An overhead hoist lifts a wafer box with up to 250 N by a plate 142 mm square, its underside 331 mm above the load port's pin feet, with a centring cone 40 mm across on the wafers' axis and edge notches (x right, y back): 5 mm deep at x -30, 0, 50 in front, x -50, 0 behind, y -30, 0 right and y 0 left, and 13 mm deep at y 30 on both sides. The roof, 305.5 mm up and falling 0.6° rearward, may not be pierced; it has two rails at x ±31 to ±42, 105 mm long, tops 312.8 mm up, whose lips open outwards over a room that starts at ±34.5, is 4 mm high at y 0, narrows 0.02 mm per mm forward and ends at y -49.1, and two catches 8 mm wide at x ±25.5, front faces at y 44, tops 308.2 mm up. Charge must drain into the roof; 30,000 a year.

The roof offers rails and catches, so the flange slides in from behind and locks itself. It is injection moulded in dissipative PC, which carries charge to the roof.

- **Ledges:** four, each 34 mm long, reach about 7 mm under the lips. They thicken to the rear like the room they fill, with 0.15 mm of play, so the flange slides in loosely and ends up snug.
- **Strength:** each ledge takes 62.5 N. The 2.6 mm wall that carries it bends with 62.5 N x 8.7 mm / 38 mm³ = 14 MPa, well within PC's strength.
- **Pockets:** the ledges hang in four pockets open at the top. Mould steel reaches the ledges from above, so no slides are needed.
- **Pawls:** two tongues 2.4 mm thick spring over the catches and drop 2.7 mm in front of them. Over 29 mm of length that strains them about 1.2%.
- **Plate:** 3 mm thick, with an upturned rim 8 mm high that stiffens its edge where the hoist's fingers lift.

The model, in FreeCAD:

```python
"""Robot flange."""

import FreeCAD as App
import Part
from FreeCAD import Vector
from math import radians, sin, tan

MID = 166.5
DRAFT, SHUT_OFF = 0.6, 4  # the second where steel shuts on steel
SLOPE = tan(radians(DRAFT))
ROOT = 1.5  # radius in the inside corners of walls
HALF_H = 139
FLANGE, FLANGE_Z, FLANGE_T, FLANGE_RIM, FLANGE_CORNER, FLANGE_RIB, CONE_D = 142, 331, 3, 8, 11, 2.4, 40
NOTCHES = [{-30: 5, 0: 5, 50: 5}, {-30: 5, 0: 5, 30: 13}, {0: 5, 50: 5}, {-30: 13, 0: 5}]  # place: depth, for front, right, rear and left
NOTCH_R = 0.01  # radius in the notches' inside corners, which grows with the draft
POCKET_X, POCKET_Y, POCKET_W, POCKET_L = 33, 32, 26, 36
HOOK_X = 31
FOOT_Z = MID + HALF_H + 3
CATCH, PAWL_W, PAWL_T, PAWL_DROP = (25.5, 44), 8, 2.4, 3

XZ = App.Placement(Vector(), App.Rotation(Vector(1, 0, 0), 90))
YZ = App.Placement(Vector(), App.Rotation(Vector(1, 1, 1), 120))


def roof(y):
    """Height of the sloping roof."""
    return MID + HALF_H - y * SLOPE


def mirrored(half):
    """Points of a right half, closed by the left one."""
    return [*half, *[(-x, *rest) for x, *rest in reversed(half)]]


def polygon(points):
    """A closed wire in XY; a third number rounds that corner."""
    corners = []
    for i, (x, y, *r) in enumerate(points):
        at = Vector(x, y, 0)
        if r and r[0]:
            u = (Vector(*points[i - 1][:2]) - at).normalize()
            v = (Vector(*points[(i + 1) % len(points)][:2]) - at).normalize()
            half = u.getAngle(v) / 2
            reach = r[0] / tan(half)
            middle = at + (u + v).normalize() * (r[0] / sin(half) - r[0])
            corners.append((at + u * reach, middle, at + v * reach))
        else:
            corners.append((at,))
    edges = []
    for i, corner in enumerate(corners):
        edges.append(Part.LineSegment(corners[i - 1][-1], corner[0]).toShape())
        if len(corner) == 3:
            edges.append(Part.Arc(*corner).toShape())
    return Part.Wire(edges)


def inset(points, amount):
    """The points of a counterclockwise polygon, moved inwards; its radii follow."""
    moved = []
    for i, (x, y, *r) in enumerate(points):
        at = Vector(x, y, 0)
        u = (at - Vector(*points[i - 1][:2])).normalize()
        v = (Vector(*points[(i + 1) % len(points)][:2]) - at).normalize()
        at += Vector(-u.y - v.y, u.x + v.x, 0) * (amount / (1 + u.dot(v)))
        radius = r[0] if r else 0
        if radius:
            radius += -amount if u.cross(v).z > 0 else amount
        moved.append((at.x, at.y, radius))
    return moved


def drafted(points, z0, z1):
    """A counterclockwise polygon at z0, extruded to z1 with draft."""
    root = polygon(points).translated(Vector(0, 0, z0))
    end = polygon(inset(points, abs(z1 - z0) * SLOPE)).translated(Vector(0, 0, z1))
    return Part.makeLoft([root, end], True, True)


def prism(points, plane, amount, both=False):
    """A polygon on a plane, extruded along that plane's normal."""
    start = -amount if both else 0
    face = Part.Face(polygon(points)).translated(Vector(0, 0, start))
    return face.extrude(Vector(0, 0, amount - start)).transformed(plane.toMatrix())


def turned(points):
    """A section (r, z) revolved about Z."""
    face = Part.Face(polygon(points)).transformed(XZ.toMatrix())
    return face.revolve(Vector(0, 0, 0), Vector(0, 0, 1), 360)


def boss(d, z0, z1):
    """A drafted round boss or core pin from z0, d across at its free end z1."""
    return turned([(0, z0), (d / 2 + abs(z1 - z0) * SLOPE, z0), (d / 2, z1), (0, z1)])


def rib(a, b, thick, z0, z1):
    """A drafted wall from a to b, with its root at z0."""
    a, b = Vector(*a), Vector(*b)
    along = (b - a).normalize()
    side = Vector(-along.y, along.x, 0) * (thick / 2)
    return drafted([(q.x, q.y) for q in (a - side, b - side, b + side, a + side)], z0, z1)


def level_edges(shape, z):
    """The edges that lie at height z."""
    return [e for e in shape.Edges if all(abs(v.Z - z) < 0.01 for v in e.Vertexes)]


def rooted(part, r=1):
    """A rib or pocket under the flange with a fillet round its root, which is its highest face."""
    box = part.BoundBox
    plate = Part.makeBox(box.XLength + 4 * r, box.YLength + 4 * r, 1, Vector(box.XMin - 2 * r, box.YMin - 2 * r, FLANGE_Z))
    whole = part.fuse(plate).removeSplitter()
    edges = [e for e in level_edges(whole, FLANGE_Z)
             if box.XMin - r < e.CenterOfMass.x < box.XMax + r and box.YMin - r < e.CenterOfMass.y < box.YMax + r]
    return whole.makeFillet(r, edges).cut(plate)


def hook_wedge(x0, x1, y0, y1, play=0):
    """The room under a roof hook, which narrows to the front."""
    top = lambda y: MID + HALF_H + 4 - play + y * SLOPE
    section = prism([(y0, roof(y0)), (y1, roof(y1)), (y1, top(y1)), (y0, top(y0))], YZ, x1)
    plan = prism([(x0 - y0 * SLOPE, y0), (x1, y0), (x1, y1), (x0 - y1 * SLOPE, y1)],
                 App.Placement(Vector(0, 0, FOOT_Z - 10), App.Rotation()), 20)
    return section.common(plan)


def pocket(grow, z0, z1):
    """One of the flange's pockets, grown by a wall."""
    return drafted([(x * (POCKET_W / 2 + grow), y * (POCKET_L / 2 + grow), ROOT + grow / 3) for x, y in ((1, 1), (-1, 1), (-1, -1), (1, -1))],
                   z0, z1)


def at_pockets(part):
    """Copies of a part at the four pockets."""
    return [part.translated(Vector(x, y, 0)) for x in (-POCKET_X, POCKET_X) for y in (-POCKET_Y, POCKET_Y)]


def flange_hollows(bottom):
    """The four pockets, and the cone that centres the hoist."""
    top = FLANGE_Z + FLANGE_T
    pockets = at_pockets(pocket(0, top, bottom))
    p = pockets[0].multiFuse(pockets[1:])
    near, far, kink = POCKET_Y - POCKET_L / 2 + 0.2, POCKET_Y + POCKET_L / 2 - 0.2, FOOT_Z + 6
    lean = (kink - bottom) * tan(radians(SHUT_OFF))  # beside the roof hooks the pockets' ends are open, and lean
    for s in (1, -1):
        for y, out in ((near, -1), (far, 1)):
            p = p.cut(prism([(s * (y - out * lean), bottom), (s * (y + out), bottom), (s * (y + out), kink), (s * y, kink)], YZ, FLANGE, both=True))
    return p.fuse(turned([(0, top - 14.5), (2, top - 14.5), (CONE_D / 2, top + 3.5), (0, top + 3.5)]))


def pawl():
    """A strut in the right rear pocket that drops in front of the roof's catch. A push on it presses it down onto the roof."""
    root, tip = POCKET_Y - POCKET_L / 2, CATCH[1] - 0.2
    line = [(root - 1, FOOT_Z), (root + 1, FOOT_Z), (tip - 2, FOOT_Z - PAWL_DROP), (tip, FOOT_Z - PAWL_DROP)]
    section = line + [(y, z + PAWL_T) for y, z in reversed(line)]
    return prism(section, YZ, PAWL_W / 2, both=True).translated(Vector(CATCH[0], 0, 0))


def make_flange():
    half, top, foot = FLANGE / 2, FLANGE_Z + FLANGE_T, FOOT_Z
    edge = []
    for side, notches in enumerate(NOTCHES):
        points = [(FLANGE_CORNER - half, -half, 0)]
        for at, deep in notches.items():
            points += [(at - 7, -half, 0), (at - 2, deep - half, NOTCH_R), (at + 2, deep - half, NOTCH_R), (at + 7, -half, 0)]
        points.append((half - FLANGE_CORNER, -half, 0))
        turn = App.Rotation(Vector(0, 0, 1), 90 * side)
        for x, y, r in points:
            q = turn.multVec(Vector(x, y, 0))
            edge.append((q.x, q.y, r))
    inner, outer, near, far = POCKET_X - POCKET_W / 2, POCKET_X + POCKET_W / 2, POCKET_Y - POCKET_L / 2, POCKET_Y + POCKET_L / 2

    p = drafted(edge, FLANGE_Z, FLANGE_Z + FLANGE_RIM)
    inside = inset([(x, y) for x, y, r in edge], FLANGE_RIB)
    p = p.cut(drafted(inside, FLANGE_Z + FLANGE_RIM, top)).removeSplitter()
    p = p.makeFillet(1, level_edges(p, top))

    p = p.multiFuse(at_pockets(rooted(pocket(2.6, FLANGE_Z, foot - 6), ROOT))).removeSplitter()
    for s in (1, -1):
        x, y = s * (outer + FLANGE_RIB / 2), s * (far + FLANGE_RIB / 2)
        p = p.fuse(rooted(rib((-inner, y), (inner, y), FLANGE_RIB, FLANGE_Z, foot))).removeSplitter()
        p = p.fuse(rooted(rib((x, -near), (x, near), FLANGE_RIB, FLANGE_Z, foot + 2))).removeSplitter()
    p = p.multiFuse([rib((x, -far), (x, -far - 6), FLANGE_RIB, FLANGE_Z, foot + 4) for x in (-10, 10)]).removeSplitter()
    p = p.fuse(turned([(0, top - 17), (2.8, top - 17), (CONE_D / 2 - 1.5, top - 1), (CONE_D / 2 + 3, top - 1), (CONE_D / 2 + 3, top), (CONE_D / 2 + 1.5, top, 1), (CONE_D / 2 + 1.4, top + 3.5), (0, top + 3.5)])).removeSplitter()
    p = p.cut(flange_hollows(foot - 7)).removeSplitter()
    p = p.cut(rib((-16, far - 4), (16, far - 4), 6, top, FLANGE_Z)).removeSplitter()  # slot behind the cone, and a stud before it
    stud = Vector(0, -27, 0)
    p = p.fuse(boss(7, top, top + 2).translated(stud)).removeSplitter()
    p = p.cut(boss(3.4, top + 2, top - 1).translated(stud)).removeSplitter()
    p = p.cut(prism([(-half, foot - 20), (half, foot - 20), (half, roof(half)), (-half, roof(-half))], YZ, half, both=True)).removeSplitter()
    tunnel = mirrored([(outer - 0.6, foot - 9), (outer - 0.8, foot + 5), (HOOK_X - 0.6, foot + 5), (HOOK_X - 0.8, foot)])  # for the roof hooks
    p = p.cut(prism(tunnel, XZ, half, both=True)).removeSplitter()
    # Ledges that slide under the roof hooks
    right = Part.makeCompound([pawl(), *[hook_wedge(HOOK_X + 3.7, outer + 1, y + 1, y + POCKET_L - 1, 0.15) for y in (-far, near)]])
    left = right.mirror(Vector(0, 0, 0), Vector(1, 0, 0))
    return p.multiFuse(right.Solids + left.Solids).removeSplitter()


result = make_flange()
Part.show(result)
```
